This part carries a microscope's stage arm on a vertical carriage. Datum: the middle of the carriage's front face, at its upper end.

- Carriage: 60 wide, with M5 threads 18 mm either side, at 8.5, 33.5 and 58.5 below the datum.
- Arm plate: underside 13.5 above the datum, M4 threads 63.5 either side, at 21.5 in front and 4.5 and 30.5 behind. Its seat is 138.4 wide, from 36.5 in front to 49.5 behind, and must stay level.
- A fixed column, 87 wide, stands from 7.5 to 65.5 behind. At the lowest position it rises 22.5 above the datum.
- On its right side a knob projects 5 mm, from 41 to 51 behind, up to 57 below the datum.
- Load: 137 N down, 161.5 mm behind.

120 a year, dry laboratory.

The load turns the bracket with 137 × 0.1615 = 22 N m, and the column occupies the direct path. So the shelf is a U around the column, and two 10 mm gussets pass it with 1 mm a side.

I mill it from one block of 6061-T6; bolted ribs would add joints that give. The shelf is 10 mm thick and 137 mm wide. The upright is 12.5 mm thick. Two 9 mm ribs support the shelf's front, and side wings its outer edges. The gussets taper toward their rear, which also clears the knob.

A ledge 4 mm deep rests on the carriage's upper end. It sets the shelf level across the carriage's 60 mm and takes the weight directly.

The moment pulls the lowest M5 pair hardest, about 140 N a screw with the ledge's edge as pivot. The M4 screws enter from under the shelf.

The part in CadQuery (millimetres):

```python
"""Bracket. The origin is on the column's axis, level with the shelf's top: 36.5 behind the brief's datum and 13.5 above it. +z is up, and -y is to the front."""

import cadquery as cq

SIDES = (-1, 1)
CLEARANCE = {2: 2.4, 3: 3.4, 4: 4.5, 5: 5.5, 6: 6.6}
COUNTERBORE = {2: 4.2, 3: 6.2, 4: 8, 5: 10}
COLUMN_D = 58
FACE_Y = -COLUMN_D / 2
CARRIAGE_L = 143
CARRIAGE_T = 7.5
MOUNT_X, MOUNT_ZS = 18, (13, 38, 63)
CARRIAGE_Y = FACE_Y - CARRIAGE_T
SHELF_W, SHELF_T, SHELF_REAR, SHELF_RISE = 137, 10, 8.5, 85
BRACKET_H, UPRIGHT_Y, MOUNT_CBORE, WEB_R = 96, -49, 6.5, 5
RIB_T, RIB_TOE, SLOPE_START = 9, 3, 20
GUSSET_T, GUSSET_TOE_Y = 10, -29.5
GUSSET_R = 5.5
WING_T, WING_H, WING_R = 9, 60, 10
LEDGE_D, LEDGE_R = 4, 8.5  # ledge that rests on the carriage's end and levels the shelf
LEDGE_Z = CARRIAGE_L / 2 - SHELF_RISE
PLATE_W = 144
PLATE_FRONT = -73
PLATE_CORNER = 5
WINDOW_W = 89
PLATE_HOLE_X, PLATE_HOLE_YS = 63.5, (-58, -32, -6)


def symmetric(right_half):
    return right_half + [(-x, z) for x, z in reversed(right_half)]


SHELF_X, RIB_X = SHELF_W / 2, WINDOW_W / 2
GUSSET_X = RIB_X + GUSSET_T
SHELF_CORNER = SHELF_X - PLATE_W / 2 + PLATE_CORNER
RIB_SECTION = symmetric([(RIB_X, -SHELF_T), (RIB_X, -BRACKET_H), (RIB_X + RIB_T, -BRACKET_H), (RIB_X + RIB_T, -SHELF_T), (SHELF_X, -SHELF_T), (SHELF_X, 0)])
WING_SECTION = symmetric([(GUSSET_X, -BRACKET_H), (GUSSET_X, -WING_H), (SHELF_X, -SHELF_T), (SHELF_X, 0)])
GUSSET_SECTION = symmetric([(GUSSET_X, -BRACKET_H), (GUSSET_X, -SHELF_T), (SHELF_X, -SHELF_T), (SHELF_X, 0)])
RIB_SLOPE = [(PLATE_FRONT, -SLOPE_START), (UPRIGHT_Y - RIB_TOE, -BRACKET_H)]
GUSSET_SLOPE = [(GUSSET_TOE_Y, -BRACKET_H), (SHELF_REAR, -SLOPE_START)]
MOUNT_HOLES = [(s * MOUNT_X, z - SHELF_RISE) for s in SIDES for z in MOUNT_ZS]
PLATE_HOLES = [(s * PLATE_HOLE_X, y) for s in SIDES for y in PLATE_HOLE_YS]

ribs = (
    cq.Workplane("XZ", origin=(0, UPRIGHT_Y, 0))
    .polyline(RIB_SECTION).close()
    .extrude(UPRIGHT_Y - PLATE_FRONT)
    .edges("|Y").edges(">>Z[1]").edges("not(<X or >X)")
    .fillet(WEB_R)
)
wings = (
    cq.Workplane("XZ", origin=(0, UPRIGHT_Y + WING_T, 0))
    .polyline(WING_SECTION).close()
    .extrude(WING_T)
    .edges("|Y").edges(">>Z[1]")
    .fillet(WING_R)
)
gussets = (
    cq.Workplane("XZ", origin=(0, SHELF_REAR, 0))
    .polyline(GUSSET_SECTION).close()
    .extrude(SHELF_REAR - UPRIGHT_Y)
    .edges("|Y").edges(">>Z[1]").edges("not(<X or >X)")
    .fillet(GUSSET_R)
)

# Taper of ribs and gussets, and the room for the column between the gussets
taper = (
    cq.Workplane("YZ")
    .polyline([(PLATE_FRONT, 0), *RIB_SLOPE, *GUSSET_SLOPE, (SHELF_REAR, 0)]).close()
    .extrude(SHELF_X, both=True)
)
column_room = (
    cq.Workplane("XY")
    .box(WINDOW_W, SHELF_REAR - CARRIAGE_Y - LEDGE_D, BRACKET_H, centered=(True, False, False))
    .translate((0, CARRIAGE_Y + LEDGE_D, -BRACKET_H))
)
carriage_seat = (
    cq.Workplane("XY")
    .box(WINDOW_W, LEDGE_D, BRACKET_H, centered=(True, False, False))
    .edges("|Y and >Z")
    .fillet(LEDGE_R)
    .translate((0, CARRIAGE_Y, LEDGE_Z - BRACKET_H))
)

bracket = (
    ribs.union(wings)
    .union(gussets)
    .intersect(taper)
    .cut(column_room)
    .cut(carriage_seat)
    .edges("|Z").edges("<Y").edges("<X or >X")
    .chamfer(SHELF_CORNER)
)
bracket = (
    bracket.copyWorkplane(cq.Workplane("XZ", origin=(0, UPRIGHT_Y, 0)))
    .pushPoints(MOUNT_HOLES)
    .cboreHole(CLEARANCE[5], COUNTERBORE[5], MOUNT_CBORE, CARRIAGE_Y - UPRIGHT_Y)
)
bracket = (
    bracket.copyWorkplane(cq.Workplane("XY"))
    .pushPoints(PLATE_HOLES)
    .hole(CLEARANCE[4], SHELF_T)
)

result = bracket
```
